A child slides this battery case into a toy drone from behind. Heights are from the drone's feet, depths inward from the bay's mouth: the bay is 18.8 mm wide at the mouth, runs there from height 2.75 to 13.6, and closes in by half a degree on all four sides over its 33 mm; its floor, with its underside at height 2, has a 6.4 x 1.4 mm catch window at depth 7 and a finger notch 13 mm wide and 3.4 deep. Above the mouth the drone's rear wall stands out by 2.5 mm; a slot in it, 9.1 mm wide and open up to 19.6, leads to a socket at height 16.7 whose face is at depth 1; the mating plug has a 4.4 x 3 mm nose and a 6 mm wide body. Inside go a 16 x 30 x 8 mm cell, which may swell by 0.8, its 1.5 mm long circuit board and two 1.2 mm leads; a separate lid closes the top, and its skids, at height 13.35 over the catch, keep the tray from rising out of the window. It must pull out by fingernail; 200,000 a year.

Bay and cell leave little between them, so the walls are 0.6 mm, moulded in nylon, which stays tough that thin. The tray is 17.9 mm wide, 0.16 mm clear a side at the bay's narrowest. Inside it is 16.7 mm wide at the rim and 8.8 mm deep, the cell plus its swelling.

A 1.1 mm end plate covers the bay's mouth up to the tray's rim. From it a tower 7.9 mm wide rises to height 19 and carries the plug in line with the socket. The tower is open to the front over 4.6 mm, so the leads rise inside it and the plug's nose looks out. Chamfered front edges lead it into the slot.

Under the floor a 5 mm wide catch drops 0.65 mm into the window. Its ramps are 45 degrees going in and 55 coming out, so it holds but still yields to a pull. A grip fills the finger notch, with a groove 7 mm long for the nail. The tray opens upward and needs no slide.

The part in CadQuery (millimetres):

```python
"""Battery tray, as it lies in the drone: z = 0 is at the feet, +Y points to the rear, and the bay's mouth is at y = 16.4."""

import cadquery as cq
from math import radians, sqrt, tan

DRAFT = 0.5
LEAN = tan(radians(DRAFT))
APOTHEM = 19
WALL = 0.9
FLOOR_Z = 14.4
BAY_W = 20.6
BAY_REAR = 16.4
BAY_Z = 2
BAY_R = 2
TUNNEL_FLOOR = 2.75
CATCH_Y = 9.4
CATCH_W = 6.4
CATCH_H = 0.65
CATCH_ANGLES = (45, 55)
NOTCH_W, NOTCH_DEPTH = 13, 3.4
SLIP = 0.06
CELL_T = 8
CELL_SWELL = 0.8
TRAY_W, TRAY_Z, TRAY_WALL, TRAY_FRONT, TRAY_END, TRAY_END_T, TRAY_R = 17.9, 3.15, 0.6, -16.3, 16.5, 1.1, 1.3
TRAY_TOP = TRAY_Z + TRAY_WALL + CELL_T + CELL_SWELL
TOWER_W = 7.9
TOWER_FRONT = TRAY_END
TOWER_REAR = APOTHEM
TOWER_CHAMFER = 0.5
INLET_W = 6
INLET_H = 4.6
NOSE_W = 4.4
NOSE_H = 3
INLET_Z, TOWER_FOOT, TOWER_TOP = FLOOR_Z + INLET_H / 2, 5, FLOOR_Z + INLET_H


def downward(z):
    """A sketch plane at that height, to extrude down from; its y is the piece's -y."""
    return cq.Plane(origin=(0, 0, z), xDir=(1, 0, 0), normal=(0, 0, -1))


def finger_notch(z, play=0.0):
    """The round cut-out in the bay's floor, or with play, the tray's grip that fills it."""
    radius = (NOTCH_W ** 2 / 4 + NOTCH_DEPTH ** 2) / (2 * NOTCH_DEPTH)
    center = BAY_REAR - NOTCH_DEPTH + radius
    rear = TRAY_END + 0.5
    half = sqrt((radius - play) ** 2 - (center - rear) ** 2)
    return (
        cq.Workplane("XY", origin=(0, 0, z))
        .moveTo(-half, rear)
        .threePointArc((0, center - radius + play), (half, rear))
        .close()
    )


def tray_room():
    room = (
        cq.Workplane(downward(TRAY_TOP))
        .center(0, -(TRAY_FRONT + TRAY_WALL + TRAY_END) / 2)
        .rect(TRAY_W - 2 * TRAY_WALL, TRAY_END - TRAY_FRONT - TRAY_WALL)
        .extrude(TRAY_TOP - TRAY_Z - TRAY_WALL, taper=DRAFT)
        .edges("not >Z")
        .fillet(TRAY_R - TRAY_WALL)
    )
    shaft = (  # shaft for the leads
        cq.Workplane(downward(TOWER_TOP))
        .center(0, TRAY_WALL + 0.05 - TOWER_REAR + (TOWER_REAR - TOWER_FRONT) / 2)
        .rect(NOSE_W + 0.2, TOWER_REAR - TOWER_FRONT)
        .extrude(TOWER_TOP - TOWER_FOOT - WALL, taper=DRAFT)
    )
    return room.union(shaft)


down = downward(TRAY_TOP)
tray = (
    cq.Workplane(down)
    .center(0, -(TRAY_FRONT + TRAY_END + 0.5) / 2)
    .rect(TRAY_W, TRAY_END + 0.5 - TRAY_FRONT)
    .extrude(TRAY_TOP - TRAY_Z, taper=DRAFT)
    .edges()
    .filter(lambda e: e.Center().y < TRAY_END and e.Center().z < TRAY_TOP - 1)
    .fillet(TRAY_R)
)
end = (
    cq.Workplane(down)
    .center(0, -TRAY_END - TRAY_END_T / 2)
    .rect(BAY_W, TRAY_END_T)
    .extrude(TRAY_TOP - BAY_Z, taper=DRAFT)
    .faces("<Z")
    .edges("|Y")
    .fillet(BAY_R)
)
tray = tray.union(end)

for plane, height, way in ((down, TRAY_TOP - TOWER_FOOT, -1), (cq.Plane.XY(origin=(0, 0, TRAY_TOP)), TOWER_TOP - TRAY_TOP, 1)):
    tower = (  # its front edges lead it into the slot above the bay
        cq.Workplane(plane)
        .polyline([
            (-TOWER_W / 2, way * TOWER_REAR),
            (-TOWER_W / 2, way * (TOWER_FRONT + TOWER_CHAMFER)),
            (-TOWER_W / 2 + TOWER_CHAMFER, way * TOWER_FRONT),
            (TOWER_W / 2 - TOWER_CHAMFER, way * TOWER_FRONT),
            (TOWER_W / 2, way * (TOWER_FRONT + TOWER_CHAMFER)),
            (TOWER_W / 2, way * TOWER_REAR),
        ])
        .close()
        .extrude(height, taper=DRAFT)
    )
    tray = tray.union(tower)

# finger grip, with a groove for the nail
tray = tray.union(finger_notch(BAY_Z + 0.1, 0.25).extrude(TRAY_Z - BAY_Z))
groove = (
    cq.Workplane("XY", origin=(0, BAY_REAR - 1.1, BAY_Z))
    .ellipse(NOTCH_W / 2 - 3, 0.8)
    .extrude(0.8)
)
tray = tray.cut(groove)

catch = TUNNEL_FLOOR + (BAY_REAR - CATCH_Y) * LEAN - CATCH_H
run_in, run_out = [(TRAY_Z + 0.1 - catch) / tan(radians(angle)) for angle in CATCH_ANGLES]
ridge = (
    cq.Workplane("YZ")
    .polyline([
        (CATCH_Y - run_in, TRAY_Z + 0.1),
        (CATCH_Y, catch),
        (CATCH_Y + 0.2, catch),
        (CATCH_Y + 0.2 + run_out, TRAY_Z + 0.1),
    ])
    .close()
    .extrude((CATCH_W - 1.4) / 2, both=True)
)
inlet = (
    cq.Workplane("XY")
    .box(
        INLET_W + SLIP,
        TOWER_REAR - TOWER_FRONT - 2 * TRAY_WALL - 0.05,
        TOWER_TOP - INLET_Z + NOSE_H / 2,
        centered=(True, False, False),
    )
    .translate((0, TOWER_FRONT + TRAY_WALL, INLET_Z - NOSE_H / 2))
)
tray = tray.union(ridge).cut(tray_room()).cut(inlet)

result = tray
```
